Abrasive dust settles on the cross slide of our tool grinder, right where the lift screw's thrust bearing comes to the surface. Design the cover.

It sits on a round steel housing, 98 mm across, whose top face is the datum. Above that face, on the axis, stand the bearing, 35 mm across and up to 4 mm high; a lock nut, 32 mm across and up to 14 mm; and the screw's end at 16 mm. All of these may turn.

Two oil grooves are open in the housing's top. The longer ends in a 4 mm hole at 44 mm radius, and the cover must close both. Three clearance holes for M5 lie on a 42 mm radius, 120° apart, over threads in the slide. The flange of the machine's column begins 50 mm from the axis.

The cover carries no working load. Quantity: 200 a year.

The cover has two jobs: to keep grit off the bearing and to be the lid of the oil grooves. The second needs a flat underside, so it has a flange 98 mm across and 4 mm thick. This reaches 3 mm past the outer oil hole and stays 1 mm clear of the column's flange.

In the middle rises a dome, hollowed to 40 mm diameter and 17 mm depth. That leaves 1 mm over the screw's end and 2.5 mm round the bearing. The roof is 3 mm thick.

Three 5.5 mm holes on the 42 mm radius let M5 screws pass through cover and housing into the slide, so one set of screws holds both.

With no load to carry and much metal to remove, free-cutting steel is the choice. At 200 a year it is turned from a sawn disc, which needs no pattern or press tool, then drilled in a jig and blackened.

CAD program (build123d, mm):

```python
"""Lift cap."""

import math
from build123d import *

LIFT_BOLTS_R = 42
ADD = Mode.ADD
CUT = Mode.SUBTRACT
WAYS = {"+x": (1, 0, 0), "-x": (-1, 0, 0), "+y": (0, 1, 0), "-y": (0, -1, 0), "+z": (0, 0, 1), "-z": (0, 0, -1)}


def span(size):
    """From and to: given as a pair, or as one length about zero."""
    return tuple(sorted(size)) if isinstance(size, tuple) else (-size / 2, size / 2)


def polar(radius, angle, centre=(0, 0)):
    return centre[0] + radius * math.cos(math.radians(angle)), centre[1] + radius * math.sin(math.radians(angle))


def ring(radius, count, start=0, centre=(0, 0)):
    return [polar(radius, start + 360 * k / count, centre) for k in range(count)]


def outline(points):
    """A polygon; a third number rounds that corner, or chamfers it if it is negative."""
    with BuildSketch(mode=Mode.PRIVATE) as sketch:
        Polygon(*[p[:2] for p in points], align=None)
        for u, v, size in (p for p in points if any(p[2:])):
            (fillet if size > 0 else chamfer)(sketch.vertices().sort_by_distance((u, v, 0))[0], abs(size))
    return sketch.sketch


def disc(d, at=(0, 0)):
    """A circle, or one at each of a list of places."""
    with BuildSketch(mode=Mode.PRIVATE) as sketch:
        with Locations(*(at if isinstance(at, list) else [at])):
            Circle(d / 2)
    return sketch.sketch


def across(axis, level):
    """Where a sketch lies: it is drawn in (y, z) for x, (x, z) for y and (x, y) for z."""
    return {"x": Plane.YZ.offset(level), "y": Plane.XZ.offset(-level), "z": Plane.XY.offset(level)}[axis].location


def prism(axis, sketch, along, mode=ADD):
    """Extrudes a sketch or polygon along an axis."""
    start, end = span(along)
    extrude(across(axis, start) * (outline(sketch) if isinstance(sketch, list) else sketch), amount=end - start, dir=WAYS["+" + axis], mode=mode)


def rod(axis, d, along, at=(0, 0), mode=ADD):
    prism(axis, disc(d, at), along, mode)


def bore(axis, d, along, at=(0, 0)):
    rod(axis, d, along, at, CUT)


def turned(profile, mode=ADD, place=Location(), arc=360):
    """Revolves a profile of (radius, z) about the z of a place."""
    section = Plane.XZ.location * (outline(profile) if isinstance(profile, list) else profile)
    revolve(place * section, Axis.Z.located(place), arc, mode=mode)


CLEAR = {4: 4.5, 5: 5.5, 6: 6.6, 8: 9, 10: 11, 12: 13.5}

with BuildPart() as cap:
    turned([(20, 0, -0.5), (49, 0), (49, 4, -0.5), (28, 4, 1), (26, 20, 3), (0, 20), (0, 17), (20, 17)])
    bore("z", CLEAR[5], (0, 4), ring(LIFT_BOLTS_R, 3, 30))

result = cap.part
```
